Design the rear wall of a removable battery pack, 400 a year. It hooks in at its lower end, tips home and latches. IPX6, lithium cells inside.

Datum: the dock's flat deck, z toward the pack, y up from the foot of a ridge.

- Two hooks at x ±24 to ±44 reach to y 5, with their undersides at z 3.
- A contact block, 20.2 × 12.2 mm, sits at (0, 18), flush with the rear. Its flange, 24 × 14.5 mm and 1.5 mm thick, lies on the inner face.
- Two latches, 10 mm wide, pass through at y 184. At rest they lie between x ±38.5 and ±43, and they move inward 1.3 mm to release.
- The circuit board's underside lies at z 7.7, with 2.2 mm tapping screws at (±27, 24.5) and (±27, 167.5).
- The case stands on this part: outer walls 94.6 mm apart outside, a cross wall at y 7, top end at y 206. Walls also close off two wet latch pockets, outside x ±19 and above y 174.

The hooks settle the thickness. A 2.5 mm plate riding 0.2 mm off the deck leaves 0.3 mm under them, enough to slide and tip without rattling much. The plate runs on below the case's cross wall as a toe and reaches 4.7 mm under the hooks. Its tip is bevelled to lead in.

I mould it in flame-retardant ABS and weld the case to its flat inner face. A 1.5 mm lip stands just inside the case's walls and places them. It steps round the two latch pockets, so the weld keeps their water away from the cells.

Four bosses, 5 mm high, carry the board and take its screws. The contact has a window of 20.4 × 12.4 mm, into which it is bonded. That leaves 0.1 mm all round; in a window of the block's own size, a block slightly over size wouldn't go in. The contact's flange covers the gap and is bonded to the inner face. Each latch has a slot 7.6 × 11 mm, which lets the leaf move inward to release. All openings face the mould's pull, so the tool needs no slides.

Without a vent, gas from a failing cell could burst the welded pack. The plate therefore has a 10 mm hole at (0, 188), closed by an 18 mm watertight vent membrane that gives way under pressure. The membrane is bonded in a recess in the rear face, 20 mm wide and 1 mm deep, which runs from y 178 out through the top end so that the deck doesn't block the gas. This leaves 1.5 mm of plate under the case's top wall, so the welding nest must fill the recess, and the membrane goes in after the weld.

The deck lies only 1.2 mm behind the recess's floor, and the membrane could bulge against it and not tear. I ask the dock's designer for a 20 mm hole through the deck at (0, 188), into the drained room behind it. The gas then leaves along the recess through 20 × 1.2 = 24 mm², less than a third of the hole's 79 mm². The vent's flow through this outlet must still be checked against the cell maker's figure for gas.

The model, in CadQuery:

```python
"""Battery back. The case's rim is welded on its flat face, round a locating lip.

The brief's datum lies at y = 38, z = 46 here."""

import math
import cadquery as cq

WALL = 2.5
BOARD_SCREW = 2.2
BOX_HALF, BOX_LOW, BOX_HIGH, BOX_R = 48, -77, 245, 10
DOCK_TOP = 46
BOX_FRONT = 87
BAND_Y, BAND_BASE, BAND_FRONT = 26, 12, 5  # the dock's ridge: its middle, and its half widths at foot and top
CONTACT_Y = 56
LIP, CROSS_WALL_T = 1.5, 1.4  # locating lips and inner walls of the welded cases
PACK_Z = DOCK_TOP + 0.2
PACK_RIM = PACK_Z + WALL
PACK_END = 45
PACK_BOARD_Z = PACK_RIM + 5
PACK_SCREWS = [(side * 27, y) for side in (1, -1) for y in (62.5, 205.5)]
LATCH_Y = 222
LATCH_W = 10
TOP_SLOPE = 12
VENT_Y, VENT_D, VENT_SEAT, VENT_SINK = 226, 10, 20, 1  # the vent's hole; width and depth of the recess for its membrane


def tan(degrees):
    return math.tan(math.radians(degrees))


def oblong(half, low, high, radius):
    """A rounded rectangle, half wide to either side of x = 0, from low y to high y."""
    return (
        cq.Sketch()
        .push([(0, (low + high) / 2)])
        .rect(2 * half, high - low)
        .reset()
        .vertices()
        .fillet(radius)
        .reset()
    )


def boss(x, y, root, tip, d):
    """A drafted boss or core pin from z = root to z = tip, where it is d across."""
    height = abs(tip - root)
    return cq.Solid.makeCone(d / 2 + height * tan(1), d / 2, height, cq.Vector(x, y, root), cq.Vector(0, 0, tip - root))


def pilot(x, y, mouth, floor, screw):
    """The cored hole of a tapping screw."""
    deep, radius = abs(floor - mouth), 0.42 * screw
    return cq.Solid.makeCone(radius, radius - deep * tan(0.5), deep, cq.Vector(x, y, mouth), cq.Vector(0, 0, floor - mouth))


SEAM_GAP = 0.15
ROOM_HALF = BOX_HALF - 0.75 - WALL  # inside the battery case, at its rim


def front_body():
    """The outer form that plate and case share."""
    height = BOX_FRONT - DOCK_TOP
    lean = height * tan(1)
    foot = oblong(BOX_HALF - 0.7, BOX_LOW + 0.7, BOX_HIGH - 1, BOX_R)
    top = oblong(BOX_HALF - 0.7 - lean, BOX_LOW + 3 + lean, BOX_HIGH - 1 - height * tan(TOP_SLOPE), BOX_R - lean)
    return (
        cq.Workplane("XY", origin=(0, 0, DOCK_TOP))
        .placeSketch(foot, top.moved(cq.Location(cq.Vector(0, 0, height))))
        .loft(ruled=True)
    )


def band_flank(z, way, beyond=0.0):
    """Where the ridge's upper (1) or lower (-1) flank lies at height z."""
    return BAND_Y + way * (beyond + BAND_BASE + (BAND_FRONT - BAND_BASE) * (z - DOCK_TOP) / (BOX_FRONT - DOCK_TOP))


LATCH_X = 41.5
LATCH_SCREW_X = 31
POCKET = (LATCH_SCREW_X - 12, LATCH_Y - 10)  # inner corner of a latch's pocket


def battery_floor():
    """A flat plate that runs on past the case's end wall as a tapered toe."""
    toe = band_flank(PACK_Z, 1, 0.3)
    profile = [(toe, PACK_Z), (BOX_HIGH, PACK_Z), (BOX_HIGH, PACK_RIM), (toe + 2.5, PACK_RIM), (toe, PACK_RIM - 1)]
    return front_body().intersect(cq.Workplane("YZ").polyline(profile).close().extrude(60, both=True))


def room(inset):
    """The room between the latches' pockets and below them, set in, as high as the lip."""
    x, y = (v - CROSS_WALL_T / 2 for v in POCKET)
    low = PACK_END + CROSS_WALL_T / 2 + 0.1
    rim = cq.Workplane("XY", origin=(0, 0, PACK_RIM))
    wide = rim.placeSketch(oblong(ROOM_HALF - 0.1 - inset, low + inset, y - inset, 2 - inset)).extrude(LIP)
    narrow = rim.placeSketch(oblong(x - inset, y - 50, BOX_HIGH - WALL - 2 - inset, 2 - inset)).extrude(LIP)
    return wide.union(narrow)


back = battery_floor().union(room(SEAM_GAP).cut(room(SEAM_GAP + LIP)))

for x, y in PACK_SCREWS:
    back = back.union(boss(x, y, PACK_RIM - 1, PACK_BOARD_Z, 5))
    back = back.cut(pilot(x, y, PACK_BOARD_Z, PACK_RIM - 0.8, BOARD_SCREW))

underside = cq.Workplane("XY", origin=(0, 0, PACK_Z))
contact = underside.placeSketch(oblong(10.2, CONTACT_Y - 6.2, CONTACT_Y + 6.2, 1)).extrude(WALL)  # 0.1 clear of the contact all round
vent = underside.center(0, VENT_Y).circle(VENT_D / 2).extrude(WALL)
latches = (
    underside.pushPoints([(side * (LATCH_X - 1.7), LATCH_Y) for side in (1, -1)])
    .box(7.6, LATCH_W + 1, WALL, centered=(True, True, False))
    .edges("|Z")
    .fillet(0.5)
)
back = back.cut(contact).cut(vent).cut(latches)

# the membrane's recess runs out through the top end, past the dock's deck
seat_low = VENT_Y - VENT_SEAT / 2
recess = cq.Workplane("XY", origin=(0, seat_low, PACK_Z)).box(
    VENT_SEAT, BOX_HIGH - seat_low, VENT_SINK, centered=(True, False, False)
)
back = back.cut(recess)

result = back
```
